Inside the head of a humanoid robot, one bracket links the nodding drive to everything the head carries, about 0.5 kg in all. The drive's axis runs along Y through the datum (X forward, Z up); its output face lies at Y 28 with a 12 mm pilot, four M3 threads on a 24 mm circle and a 3 mm dowel at Z 12, it gives 17 N·m at most, and its body and holder fill a 26 mm radius inward of that face; from Z −21 down, the holder's leg stands out to Y 31. The face shell stands on four posts that end at X 50, at Y ±22 and Z 58 and 112, the camera's bracket meets the same plane at Y ±10, Z 100, both held by 2.9 mm tapping screws from behind, and a speaker (M3 at Y −24 and 12, Z 42) and a microphone strip (M3 at Y ±12, Z 76) go behind, below a crown at Z 127; two 2.2 mm cables run forward to the eyes at Y ±8, Z 60; 100 a year, used indoors.

The drive offers a face square to Y, and the face shell wants one square to X. So the chassis is an angle of two 6 mm plates, milled in one piece from 6061-T6.

The side plate starts as a 17 mm radius round the output and widens up and forward to the front plate, which it meets along its whole height. The front plate spans Y −34 to 28 and Z 30 to 117. Its top takes the upper posts at Z 112.

The drive's peak puts 17 / 0.012 / 4 = 350 N on each of its four screws, which is little for an M3. Plain clearance holes take the posts, the camera's bracket, the speaker and the microphones, so their screws pass through the plate. A slot at Z 60 lets cables through.

The part in FreeCAD (millimetres):

```python
"""Head chassis."""

import math
import FreeCAD as App
import Part
from FreeCAD import Vector

NECK_Y = 28


class Drive:
    """One size of joint module. Its output face lies on z = 0 and its body below."""

    def __init__(self, plate, screw, output, pilot):
        self.plate = plate  # thickness of the link that it is screwed to
        self.screw = screw  # thread of the mounting and output screws
        self.output = output  # circle and number of the output screws
        self.pilot = pilot  # pilot of the output flange

    @property
    def disc(self):
        """Radius of the link round the output screws."""
        return math.ceil((self.output[0] + COUNTERBORE[self.screw]) / 2 + 1.5)


D48 = Drive(plate=6, screw=3, output=(24, 4), pilot=12)
BREAK = 0.4  # lead-in chamfers
CLEARANCE = {3: 3.4}
COUNTERBORE = {3: 6.2}
GRIP = {3: 3}  # metal under its head
DOWEL_PLAY = 0.03


def polar(radius, angle, centre=(0, 0)):
    return centre[0] + radius * math.cos(math.radians(angle)), centre[1] + radius * math.sin(math.radians(angle))


def circle_of(diameter, count):
    """Places on a hole circle, straddling its X axis."""
    return [polar(diameter / 2, (k + 0.5) * 360 / count) for k in range(count)]


def belt(*wheels):
    """The outline that a belt takes round circles (u, v, radius), anticlockwise. No radius is a sharp corner."""
    wheels = [(*w, 0)[:3] for w in wheels]
    runs = []
    for (u0, v0, r0), (u1, v1, r1) in zip(wheels, wheels[1:] + wheels[:1]):
        out = math.degrees(math.atan2(v1 - v0, u1 - u0) - math.acos((r0 - r1) / math.hypot(u1 - u0, v1 - v0)))
        runs.append((polar(r0, out, (u0, v0)), polar(r1, out, (u1, v1)), out))
    edges = []
    for (u, v, r), (_, arrive, before), (leave, end, after) in zip(wheels, runs[-1:] + runs, runs):
        if r:
            middle = polar(r, before + (after - before) % 360 / 2, (u, v))
            edges.append(Part.Arc(Vector(*arrive, 0), Vector(*middle, 0), Vector(*leave, 0)).toShape())
        edges.append(Part.LineSegment(Vector(*leave, 0), Vector(*end, 0)).toShape())
    return Part.Face(Part.Wire(edges))


def slot(u0, v0, u1, v1, radius):
    return belt((u0, v0, radius), (u1, v1, radius))


def along_x(x0, x1, face):
    """Sketches in (y, z)."""
    face.Placement = App.Placement(Vector(x0, 0, 0), App.Rotation(Vector(1, 1, 1), 120))
    return face.extrude(Vector(x1 - x0, 0, 0))


def along_y(y0, y1, face):
    """Sketches in (x, z)."""
    face.Placement = App.Placement(Vector(0, y0, 0), App.Rotation(Vector(1, 0, 0), 90))
    return face.extrude(Vector(0, y1 - y0, 0))


def drive_flange(drive, y, thickness):
    """The pilot bore, screw holes and dowel hole of the link that a drive turns; cables pass through the bore."""
    r = drive.pilot / 2
    holes = [
        Part.makeCylinder(r, thickness, Vector(0, y, 0), Y),
        Part.makeCone(r + BREAK, r, BREAK, Vector(0, y, 0), Y),
    ]
    d, grip = drive.screw, GRIP[drive.screw]
    for x, z in circle_of(*drive.output):
        holes.append(Part.makeCylinder(CLEARANCE[d] / 2, thickness, Vector(x, y, z), Y))
        holes.append(Part.makeCylinder(COUNTERBORE[d] / 2, thickness - grip, Vector(x, y + grip, z), Y))
    # the dowel sits midway between two screws, clocks the drive and gives its joint a zero
    holes.append(Part.makeCylinder((d + DOWEL_PLAY) / 2, thickness, Vector(0, y, drive.output[0] / 2), Y))
    return holes


X, Y = Vector(1, 0, 0), Vector(0, 1, 0)
HEAD_PLATE = (44, 50)
BROW_Z, CHASSIS_TOP = 96, 117
# places in (y, z)
FACE_POSTS = [(y, z) for y in (-22, 22) for z in (58, 112)]  # two rows: a hand on the crown pushes and pulls them, and bends them little
CAMERA_BRACKET_SCREWS = [(y, BROW_Z + 4) for y in (-10, 10)]
SPEAKER_SCREWS = [(y, 42) for y in (-24, 12)]
MICROPHONE_SCREWS = [(y, 76) for y in (-12, 12)]

back, front = HEAD_PLATE
neck = along_y(NECK_Y, NECK_Y + D48.plate, belt((0, 0, D48.disc), (front, 30), (front, CHASSIS_TOP), (back - 4, CHASSIS_TOP)))
plate = along_x(back, front, belt((-34 + 6, 30 + 6, 6), (NECK_Y, 30), (NECK_Y, CHASSIS_TOP), (-34 + 6, CHASSIS_TOP - 6, 6)))
chassis = neck.fuse(plate).removeSplitter()

holes = drive_flange(D48, NECK_Y, D48.plate)
holes.append(along_x(back, front, slot(-8, 60, 8, 60, 3.5)))  # cable way
for y, z in FACE_POSTS + CAMERA_BRACKET_SCREWS + SPEAKER_SCREWS + MICROPHONE_SCREWS:
    holes.append(Part.makeCylinder(CLEARANCE[3] / 2, front - back, Vector(back, y, z), X))
for hole in holes:
    chassis = chassis.cut(hole)

result = chassis.removeSplitter()
Part.show(result)
```
